This body stays on each robot tool and is pulled up against the master. Datum: coupling face, depths downward, angles from +x.

- Lock ring, 118 mm across, seated 20 deep; twelve M6x30 screws on a 102 mm circle from 15°; pulls up with 16 kN. Inside it hangs a sleeve, 81.5 x 30; its eight 19 mm balls, 15 deep, swing out to radius 36.
- Two bushings, 21 x 14 mm, 0.2 deep, at radius 73, 20° and 160°; 7.3 kN each along y. Pins reach 37 deep. Bushings must be replaceable.
- Ten 45° rubber cones, 18 mm at the brim, at radius 83: 40° to 120° by 20°, 220°, 240°, 260°, 300°, 320°. Each feeds a G3/8 rim port, 7 bar.
- Far face: six M10 on 125 mm from 0°, 80 H7 recess, 10 H7 dowel at 270°.
- Sides ±x: M5 at ±40, 14 and 30 deep; 4 mm dowels at 22.

Room: 185 across the sides, 220 round, 50 thick. 600 a year.

The tool carries this body everywhere, so it is light: 7075-T6, turned from bar, with flats milled at 165 mm and ports drilled in an indexing jig. At 600 a year no casting tool is needed.

It is 44 mm thick, so the 37 mm pins stay inside. Below the ring the bore is 90 mm, because a locked ball reaches radius 44.1 at that depth.

The ring's recess fits closely only in its lowest 5 mm. Above that it is eased by 0.3 mm, since only 3.2 mm of metal separates it from the bushing holes, and a pressed bushing would pinch the ring. Under each bushing an 18.5 mm hole runs right through and bares the bushing's end to a drift.

Each air passage opens in a 45° seat, 19 mm at the mouth, so the 18 mm brim goes inside. The ring screws, 1.3 kN each, have about 10 mm of thread. A notch in the rim at 270° shows which way round the tool goes.

CAD program (CadQuery, mm):

```python
"""Tool body.

z = 0 is the far face and z points up; the coupling face, here also called the parting face, is at z = 44.
The race is the lock ring.
"""

import cadquery as cq
from math import cos, radians, sin, tan

M3, M5, M6, M10, M8_FINE = (3, 0.5), (5, 0.8), (6, 1), (10, 1.5), (8, 1)
G18, G38 = (9.728, 0.907), (16.662, 1.337)
TAP_DRILL = {M3: 2.5, M5: 4.2, M6: 5, M10: 8.5, M8_FINE: 7, G18: 8.8, G38: 15.081}
BREAK = 0.5
FUNNEL = 1
SINK = 0.2  # steel inserts and screw heads stay this far under a face
BODY_D, ACROSS_FLATS, BODY_EDGE = 199, 165, 0.8
TOOL_H = 44
NOTCH_AT, NOTCH_W, NOTCH_H, NOTCH_DEEP = 270, 3.2, 5, 4
BOLT_R = 125 / 2
BOLT_AT = range(0, 360, 60)
DOWEL_D = 10
DOWEL_AT = 270
TOOL_PILOT_D, TOOL_PILOT_H, TOOL_THREAD, TOOL_DOWEL_DEEP = 80, 12, 18, 12  # tool face, recess H7
PORT_AT = (220, 240, 260, 300, 320) + (40, 60, 80, 100, 120)
TOOL_PORT_Z = 22.5
PORT_MOUTH = 18.5
PORT_THREAD, PORT_DEEP = 11.5, 22
PASSAGE_R, PASSAGE_D = 83, 9
CONE_ANGLE = 45
SEAT_D = 19
MODULE_Y, MODULE_ROWS, MODULE_PIN_ROW = 40, (14, 30), 22  # rows from the parting face
MODULE_THREAD, MODULE_PIN_D, MODULE_PIN_DEEP = 9, 4, 7
SCREW_R, SCREW_AT = 51, range(15, 360, 30)  # the lock ring's screws
RACE_D = 118
RACE_H = 20
RACE_SCREW_L = 30
RACE_PILOT_H, RACE_EASE = 5, 0.3  # the recess fits only below the bushings, so that they cannot pinch the race
WELL_D = 90  # under the race
PIN_R, PIN_AT = 73, (160, 20)  # not opposite, so that both land on the face of a tool plate that is turned round
BUSH_D, BUSH_L, PIN_WAY = 21, 14, 18.5  # the way bares the bushing's end to a drift
OVER = 1  # drills start this far outside the face


def slope(angle):
    return tan(radians(angle))


def polar(r, angle):
    return r * cos(radians(angle)), r * sin(radians(angle))


def down(r, angles, z):
    """Places on a circle, for what goes in from above."""
    return [cq.Location((*polar(r, a), z)) for a in angles]


def up(r, angles, z):
    """Places on a circle, for what goes in from below."""
    return [cq.Location((*polar(r, a), z), (1, 0, 0), 180) for a in angles]


def radial(r, angles, z, aside=(0,)):
    """Places on a circle, or aside from it, with their z pointing outward."""
    return [
        cq.Location((0, 0, 0), (0, 0, 1), a)
        * cq.Location((r, y, z), (0, 1, 0), 90)
        * cq.Location((0, 0, 0), (0, 0, 1), 90)
        for a in angles
        for y in aside
    ]


def turned(points):
    """Half a section revolved about z, from (r, z) points."""
    return cq.Workplane("XZ").polyline(points).close().revolve(360, (0, 0, 0), (0, 1, 0))


def at(places, shape):
    """A copy of the shape at each place."""
    return cq.Workplane("XY").newObject([shape.moved(place) for place in places])


def drill(places, *steps, mouth=None, point=140):
    """Holes along -z in steps of (diameter, depth), with a 90 degree mouth and the drill's point."""
    first, (last, deep) = steps[0][0], steps[-1]
    mouth = mouth or first + 2 * BREAK
    if mouth > first:
        points, top = [(0, OVER), (mouth / 2 + OVER, OVER)], (mouth - first) / 2
    else:
        points, top = [(0, OVER)], -OVER
    for d, depth in steps:
        points += [(d / 2, -top), (d / 2, -depth)]
        top = depth
    points.append((0, -deep - last / 2 / slope(point / 2)))
    return at(places, turned(list(dict.fromkeys(points))).val())


def tapped(thread, depth):
    """The steps of a blind thread: its tap drill goes two pitches deeper."""
    return (thread[0], depth), (TAP_DRILL[thread], depth + 2 * thread[1])


def reamer_drill(d):
    return round(d - 0.2, 1) if d <= 13 else d - 0.5


def reamed(d, depth):
    """The steps of a blind reamed hole: its drill goes 1.5 deeper."""
    return (d, depth), (reamer_drill(d), depth + 1.5)


def thread_for(length, thread):
    """How deep a hole is tapped for that length of screw."""
    return round(length + 2 * thread[1])


RACE_THREAD = thread_for(RACE_SCREW_L + 2 * SINK - RACE_H, M6)
SEAT_DEEP = (SEAT_D - PASSAGE_D) / 2 / slope(CONE_ANGLE)

# A round with the two module flats
body = (
    cq.Workplane("XY")
    .circle(BODY_D / 2)
    .extrude(TOOL_H)
    .intersect(cq.Workplane("XY").box(ACROSS_FLATS, 2 * BODY_D, TOOL_H, centered=(True, True, False)))
    .faces("|Z")
    .edges()
    .chamfer(BODY_EDGE)
)

# Pass-through ports
body = body.cut(
    drill(
        radial(BODY_D / 2, PORT_AT, TOOL_PORT_Z),
        (G38[0], PORT_THREAD),
        (TAP_DRILL[G38], PORT_DEEP),
        mouth=PORT_MOUTH,
        point=118,
    )
).cut(drill(down(PASSAGE_R, PORT_AT, TOOL_H), (PASSAGE_D, TOOL_H - TOOL_PORT_Z), mouth=PASSAGE_D))

# Module holes
for row in MODULE_ROWS:
    places = radial(ACROSS_FLATS / 2, (0, 180), TOOL_H - row, (-MODULE_Y, MODULE_Y))
    body = body.cut(drill(places, *tapped(M5, MODULE_THREAD)))
places = radial(ACROSS_FLATS / 2, (0, 180), TOOL_H - MODULE_PIN_ROW, (-MODULE_Y, MODULE_Y))
body = body.cut(drill(places, *reamed(MODULE_PIN_D, MODULE_PIN_DEEP)))

# Notch
notch = (
    cq.Workplane("XY")
    .workplane(offset=TOOL_H)
    .pushPoints([polar(BODY_D / 2, NOTCH_AT)])
    .slot2D(2 * NOTCH_DEEP, NOTCH_W, NOTCH_AT)
    .extrude(-NOTCH_H)
)
body = body.cut(notch)

RACE_SEAT, EASED_R = TOOL_H - RACE_H, RACE_D / 2 + RACE_EASE
TOOL_ROOM = [
    (TOOL_PILOT_D / 2 + FUNNEL, 0),
    (TOOL_PILOT_D / 2, FUNNEL),
    (TOOL_PILOT_D / 2, TOOL_PILOT_H),
    (WELL_D / 2, TOOL_PILOT_H),
    (WELL_D / 2, RACE_SEAT),
    (RACE_D / 2, RACE_SEAT),
    (RACE_D / 2, RACE_SEAT + RACE_PILOT_H),
    (EASED_R, RACE_SEAT + RACE_PILOT_H + BREAK),
    (EASED_R, TOOL_H - BREAK),
    (EASED_R + BREAK, TOOL_H),
]

seat = cq.Solid.makeCone(PASSAGE_D / 2, SEAT_D / 2, SEAT_DEEP)

result = (
    body.cut(turned([(0, 0), *TOOL_ROOM, (0, TOOL_H)]))
    .cut(at(down(PASSAGE_R, PORT_AT, TOOL_H - SEAT_DEEP), seat))
    .cut(drill(down(SCREW_R, SCREW_AT, RACE_SEAT), *tapped(M6, RACE_THREAD)))
    .cut(drill(down(PIN_R, PIN_AT, TOOL_H), (BUSH_D, BUSH_L + SINK), (PIN_WAY, TOOL_H)))
    .cut(drill(up(BOLT_R, BOLT_AT, 0), *tapped(M10, TOOL_THREAD)))
    .cut(drill(up(BOLT_R, [DOWEL_AT], 0), *reamed(DOWEL_D, TOOL_DOWEL_DEEP)))
)
```
